In an actuator, a 52 mm square bearing block has to carry a narrower coupling housing, with the motor behind it. This piece joins the two in line. Its front face, on the axis, is the datum; x across, y up.

- Block, in front: a boss 26.97 mm across and 3 mm high. Four M4 screws on a 43 mm square run through the block into the barrel, and must also hold this piece.
- Housing, behind: 40 mm square with 4 mm corner radii, 30 mm bore, four M4 threads on a 42 mm circle on the diagonals.
- Both have a hole for a 3 mm dowel at (8.5, -16.5).
- A 17 mm lock nut turns in the middle, to 10 mm behind the datum.
- Torque: 0.64 N m peak, about 1.7 N m in a crash.
- The housing must come off the block as one unit with this piece.
- Yearly need: 600.

Two screw patterns overlap in a small area, so each gets its own side. The four block screws enter from the rear, outside the housing's corners; their 7 mm heads clear the 4 mm radii by 0.28 mm. The four housing screws enter from the front, and the block covers them once assembled.

All eight heads are sunk 4.4 mm into an 8 mm plate, which leaves 3.6 mm of metal under each. M4 heads are 4 mm high, so the front ones stay below the face that meets the block.

A 27 mm bore sits on the block's boss and gives the lock nut 5 mm of room all round. A 3 mm spigot, 0.03 mm under the housing's bore, centres the housing. The dowel is pressed into this plate.

The plate is milled from 6061-T6 and anodised. Spigot, bore and dowel hole are cut from the rear in one set-up, so the block's axis carries over to the housing.

CAD program (build123d, mm):

```python
"""Gland plate. It sits on the block's boss and carries the coupling housing on its spigot."""

from math import cos, radians, sin
from build123d import *

EDGE = 0.3
SLIP = 0.03
CLEARANCE = {2: 2.4, 2.5: 2.9, 3: 3.4, 4: 4.5}
COUNTERBORE = {2.5: 4.8, 4: 7.4}
DOWEL_D = 3
DOWEL_PRESS = 2.98
BODY = 52
BODY_R = 3
PORT_SQUARE = 43
PORT_M = 4
PLATE_L = 8
BOSS_D = 27
PLATE_SPIGOT, PLATE_SEAT = 3, 3.6  # the metal under a screw's head
GLAND_DOWEL_AT = (8.5, -16.5)
HOUSING_M = 4
HOUSING_PCD = 42
PILOT_D = 30


def corners(side):
    return [(x * side / 2, y * side / 2) for x, y in ((1, 1), (-1, 1), (-1, -1), (1, -1))]


def bolt_circle(d, start=0):
    return [(d / 2 * cos(radians(start + a)), d / 2 * sin(radians(start + a))) for a in range(0, 360, 90)]


PORTS = corners(PORT_SQUARE)
HOUSING_SCREWS = bolt_circle(HOUSING_PCD, 45)


def front(z, spots):
    """Places for holes that enter a face which looks toward the rod end."""
    return Locations([Location((x, y, z), (180, 0, 0)) for x, y in spots])


def rear(z, spots):
    """Places for holes that enter a face which looks toward the motor."""
    return Locations([(x, y, z) for x, y in spots])


with BuildPart() as plate:
    with BuildSketch():
        RectangleRounded(BODY, BODY, BODY_R)
    extrude(amount=PLATE_L)
    with BuildSketch(Plane.XY.offset(PLATE_L)):
        Circle((PILOT_D - SLIP) / 2)
    extrude(amount=PLATE_SPIGOT)
    chamfer(plate.edges().group_by(Axis.Z)[-1], EDGE)
    with front(0, [(0, 0)]):
        CounterSinkHole(BOSS_D / 2, BOSS_D / 2 + EDGE, counter_sink_angle=90)
    # The block screws go in from behind, past the housing's corners; the housing screws from the front
    with rear(PLATE_L, PORTS):
        CounterBoreHole(CLEARANCE[PORT_M] / 2, COUNTERBORE[PORT_M] / 2, PLATE_L - PLATE_SEAT)
    with front(0, HOUSING_SCREWS):
        CounterBoreHole(CLEARANCE[HOUSING_M] / 2, COUNTERBORE[HOUSING_M] / 2, PLATE_L - PLATE_SEAT)
    with front(0, [GLAND_DOWEL_AT]):
        CounterSinkHole(DOWEL_PRESS / 2, DOWEL_D / 2 + EDGE, counter_sink_angle=90)

result = plate.part
```
